A level sender screws into the top of a welded steel fuel tank, whose 3 mm sheet is too thin to hold its thread. Design the piece that holds it.

- Sender: thread M22 x 1.5, 10 mm long; hexagon 30 across flats, sealed on its underside by a bonded washer; stem 290 mm below that face.
- The tank's top has a 24 mm hole on the sender's axis.
- The tank's floor is 303 mm below the outside of the top. The stem must end at least 15 mm above it.
- Nothing may reach further than 35 mm from the axis, where the filler neck stands.
- Diesel, vibration and hosing down; the joint to the tank must be tight.
- Annual need: 40.

A plain disc does the job: 48 mm across, 12 mm thick, with an M22 x 1.5 thread through it. It is laser cut from S235 plate, tapped, and welded to the tank's top, which is the same kind of steel.

The thickness takes the whole 10 mm of the sender's thread. It also sets the stem's height: 303 + 12 - 290 leaves 25 mm above the floor.

The hexagon measures 34.6 mm over its corners, so a 48 mm face seats the sealing washer and leaves a rim outside it for the weld. The disc laps the 24 mm hole by 12 mm all round. To the filler neck 11 mm remain, enough to run the bead round.

The model, in CadQuery:

```python
"""Sender boss."""

import cadquery as cq

TANK_SEAT_T = 12


def make_sender_boss():
    return cq.Workplane("XY").circle(48 / 2).circle(22 / 2).extrude(TANK_SEAT_T)


result = make_sender_boss()
```
